- Holds the outer end of the left wheel's bearing housing on a robot's cross tube. 200 needed each year.
- Datum: the wheel axle's line, at the housing's outer end face; inboard, forward and up from there.
- Housing: a spigot of 32, 3 long, ends at the datum. Behind it is a flat nose of 52 with four M4 threads on a 44 circle, straight ahead of, behind, above and below the axle.
- Support: a pad 18 wide and 82 long, its top 32 below the axle, centred 26 inboard and 28 behind it. M5 screws come up through it 5 ahead of the axle and 61 behind.
- A plastic floor, its top 33 below the axle, runs beside the pad and must not be touched.
- An end plate closes against the datum face.
- Load: 270 N upward at the wheel, 78 outboard. The housing's inner end is held 99 inboard of this support.

The wheel's overhang raises its load: 270 x 178.5 / 99 = 487 N pulls this bracket upward. The axle stands almost over the front screw, so that screw takes 61/66 of it, 450 N.

An angle laser cut from 3 mm 5052-H32 with one bend does the job. Its web is as thick as the spigot is long, so web and spigot end flush under the end plate. The 32.2 mm bore centres the web, which keeps a radius of 28 mm round the axle. The screw hole below the axle ends only 0.75 mm above the bend, which would pull it out of round, so that hole is drilled to 4.5 mm after bending.

The foot points inboard for 37 mm. The bolted housing keeps the web upright, so half the 24.5 mm lever counts: 450 x 12.25 = 5.5 N m. On the front half of the foot, less its nut hole, that gives about 106 MPa, below yield.

The bend clears the plastic floor by 1 mm. Clinch nuts in the foot let the screws be driven from below.

CAD program (FreeCAD, mm):

```python
"""Left tip bracket. The origin is the brief's datum, but x points to the rear, y up and z outboard."""

import math
import FreeCAD as App
import Part
from FreeCAD import Vector

CLEAR = {4: 4.5, 5: 5.5, 6: 6.6}  # clearance holes, ISO 273
CLINCH = {4: (5.4, 7.9), 5: (6.4, 8.7)}  # hole in the sheet, body
FLOOR_Z = -35  # underside of the plastic floor, on the cross tube
TUBE_Y = -28
ROW, FOOT_L = 33, 82  # the screws stand near the cross tube's side walls, in a foot that ends short of its edges
TUBE_ROWS = (TUBE_Y + ROW, TUBE_Y - ROW)
BRACKET_T, BRACKET_R, BRACKET_FOOT = 3, 4, 37
BRACKET_NUT = 26  # from the outboard face
TIP_WEB_R = 28
PAD_T = 3
NOSE_PCD = 44
SPIGOT_D = 32
PAD_Z = FLOOR_Z + PAD_T


def polar(pcd, count, start=0):
    angles = [math.radians(start + i * 360 / count) for i in range(count)]
    return [App.Placement(Vector(pcd / 2 * math.cos(a), pcd / 2 * math.sin(a), 0), App.Rotation()) for a in angles]


END_SCREWS = polar(NOSE_PCD, 4)


def drill(holes, depth):
    """Cutters for holes (place, diameter), which reach depth to each side."""
    return [Part.makeCylinder(d / 2, 2 * depth, Vector(0, 0, -depth)).transformed(place.toMatrix()) for place, d in holes]


def bent_section(top, sole, foot, thickness, radius, x):
    """A bent strip from the side, at x. Its outside runs from y = top along z = 0, then down y = sole to z = -foot; radius is the inner one."""
    outer = radius + thickness
    bend_y, bend_z = sole + outer, -outer
    diagonal = math.sqrt(0.5)

    def bend(r):
        return Part.Arc(
            Vector(x, bend_y, bend_z + r),
            Vector(x, bend_y - r * diagonal, bend_z + r * diagonal),
            Vector(x, bend_y - r, bend_z),
        ).toShape()

    outside = [Vector(x, sole, bend_z), Vector(x, sole, -foot), Vector(x, sole + thickness, -foot), Vector(x, sole + thickness, bend_z)]
    inside = [Vector(x, bend_y, -thickness), Vector(x, top, -thickness), Vector(x, top, 0), Vector(x, bend_y, 0)]
    edges = Part.makePolygon(outside).Edges + [bend(radius)] + Part.makePolygon(inside).Edges + [bend(outer)]
    return Part.Face(Part.Wire(edges))


def bracket_outline(hand, radius, sole, bottom):
    """A bracket seen along the axle, down to y = bottom; its foot stands on y = sole, and x is hand times the distance ahead of the axle."""
    knee = sole + BRACKET_R + BRACKET_T
    front, rear = hand * (TUBE_Y + FOOT_L / 2), Vector(hand * (TUBE_Y - FOOT_L / 2), knee + 4, 0)
    angle = math.atan2(rear.y, rear.x) - hand * math.acos(radius / rear.Length)
    touch = Vector(radius * math.cos(angle), radius * math.sin(angle), 0)
    step = Vector(hand * math.sqrt(radius**2 - (knee + 1) ** 2), knee + 1, 0)
    rim = Part.Arc(touch, Vector(hand * radius, 0, 0), step).toShape()
    sides = Part.makePolygon([step, Vector(front, knee + 1, 0), Vector(front, bottom, 0), Vector(rear.x, bottom, 0), rear, touch])
    return Part.Face(Part.Wire([rim] + sides.Edges))


def foot_holes(hand, sole, rows):
    return [App.Placement(Vector(hand * y, sole, -BRACKET_NUT), App.Rotation(Vector(1, 0, 0), 90)) for y in rows]


def bracket(hand, radius, sole):
    """An angle on the cross tube. Its web lies under z = 0, round the axle, and its foot points inboard."""
    angle = bent_section(radius + 1, sole, BRACKET_FOOT, BRACKET_T, BRACKET_R, -100).extrude(Vector(200, 0, 0))
    outline = bracket_outline(hand, radius, sole, sole - 1).translated(Vector(0, 0, 1))
    angle = angle.common(outline.extrude(Vector(0, 0, -BRACKET_FOOT - 2))).removeSplitter()
    corners = [e for e in angle.Edges if e.BoundBox.ZMax < -BRACKET_FOOT + 0.01 and e.BoundBox.XLength < 0.01]
    angle = angle.makeFillet(3, corners)
    return angle.cut(drill([(place, CLINCH[5][0]) for place in foot_holes(hand, sole, TUBE_ROWS)], BRACKET_T + 1))


hand = -1

piece = bracket(hand, TIP_WEB_R, PAD_Z)
holes = [(App.Placement(), SPIGOT_D + 0.2)] + [(place, CLEAR[4]) for place in END_SCREWS]
piece = piece.cut(drill(holes, BRACKET_T + 1))

result = piece
Part.show(result)
```
